A belly camera head hangs from a pan servo by this part, which turns 90° each way inside an opening of 25.5 mm radius. From the pan axis, y across, the servo's horn lies on its top face, with a 6 mm hub that reaches 2.3 mm down and holes for thread-forming screws at y = ±9; an M2 screw enters the servo's shaft from below. A cheek stands at each end. One has its inner face at y = −16.4 and a slot of 7.7 × 2.6 mm, and stays on for good. The other has its inner face at y = 19.8, two slots of 3.0 × 2.6 mm at 3.8 mm either side of an M2 hole, and must come off for repair. Loads are 1.1 N of weight in a 3 g pull, 1.2 N of drag 40 mm below the top face, and 0.15 N m at stall. The yearly number is 300.

Losing the head in flight is the failure to prevent. The hub hole is 6.2 mm, so an 8 mm washer under the shaft's screw overlaps the plate by 0.9 mm all round and clamps it to the horn. The hub ends 0.1 mm inside the 2.4 mm sheet, so the washer bears on the plate. The two outer screws then only pass on torque, 0.15/0.018 = 8.3 N each at stall.

The plate is a plain flat shape, laser cut from ABS with no tooling. The permanent cheek gets one tab 7.5 mm wide, with a long edge for solvent cement. The removable one gets two 2.8 mm tabs and, between them, a T-slot for an M2 lock nut, as the sheet's edge is too thin to thread.

The outline tapers from 16 mm at the bonded end to 14 mm at the screwed end, well inside the opening. The T-slot ends 3.3 mm from the nearer horn hole.

The part in build123d (millimetres):

```python
"""Yoke plate."""

from build123d import *

SHEET = 2.4  # 3/32 inch haircell ABS
PLAY = 0.2  # of the horn's hub in its hole
TAB = 2.8
TAB_LEAD = 0.3  # chamfer on a tab's tip
M2_PITCH = 0.4
M2_CLEAR = 2.2
FRAME_SCREW = 8  # length
NUT_FLATS = 4
LOCK_NUT_HEIGHT = 2.8  # M2 nylon-insert nut of the DIN 985 pattern
NUT_SEAT = FRAME_SCREW - SHEET - LOCK_NUT_HEIGHT - 2 * M2_PITCH  # from the plate's edge to the nut, so that two threads pass its ring
NUT_SLOT = NUT_FLATS - 0.1  # the nut is pushed in corner first, and the slot holds it by its flats
HORN_FACE = 15.4  # above the servo's ears
HUB = 6
PAN_HORN_HOLES = (-9, 9)  # the screws' points pass outside the pan servo's gear pin
HORN_CLEAR = 2.4
PIVOT_FLOAT = 0.5
FLANGE_THICK = 0.5
PIVOT_GAP = FLANGE_THICK + PIVOT_FLOAT  # between the two plates
CRADLE_HALF = 13  # takes a 26 mm FPV camera
TILT_EARS_Y = 4.4  # underside of the tilt servo's ears
YOKE_LENGTH = 16
YOKE_FAR_LENGTH = 14
YOKE_TAB = 7.5
YOKE_NEAR, YOKE_FAR = -CRADLE_HALF - SHEET - PIVOT_GAP, TILT_EARS_Y + HORN_FACE  # inner faces of the cheeks
YOKE_TAB_PITCH = 7.6


def tab(width):
    """A tab that stands on y = 0, with a lead-in at its tip."""
    with BuildSketch() as shape:
        Rectangle(width, SHEET, align=(Align.CENTER, Align.MIN))
        chamfer(shape.vertices().group_by(Axis.Y)[-1], TAB_LEAD)
    return shape.sketch


def t_slot():
    """The room for a frame screw and its lock nut, below an edge on y = 0."""
    with BuildSketch() as shape:
        Rectangle(M2_CLEAR, FRAME_SCREW - SHEET + 0.7, align=(Align.CENTER, Align.MAX))
        with Locations((0, -NUT_SEAT)):
            Rectangle(NUT_SLOT, LOCK_NUT_HEIGHT + 0.25, align=(Align.CENTER, Align.MAX))
    return shape.sketch


def horn_holes(holes):
    """The seat of a horn along x: its hub and its screws."""
    with BuildSketch() as shape:
        Circle((HUB + PLAY) / 2)
        with Locations(*[(x, 0) for x in holes]):
            Circle(HORN_CLEAR / 2)
    return shape.sketch


with BuildPart() as part:
    with BuildSketch():
        Polygon((-YOKE_LENGTH / 2, YOKE_NEAR), (YOKE_LENGTH / 2, YOKE_NEAR), (YOKE_FAR_LENGTH / 2, YOKE_FAR), (-YOKE_FAR_LENGTH / 2, YOKE_FAR), align=None)
        with Locations(Location((0, YOKE_NEAR), 180)):
            add(tab(YOKE_TAB))
        with Locations((0, YOKE_FAR)):
            with GridLocations(YOKE_TAB_PITCH, 0, 2, 1):
                add(tab(TAB))
            add(t_slot(), mode=Mode.SUBTRACT)
        add(horn_holes(PAN_HORN_HOLES), rotation=90, mode=Mode.SUBTRACT)
    extrude(amount=SHEET)

result = part.part
```
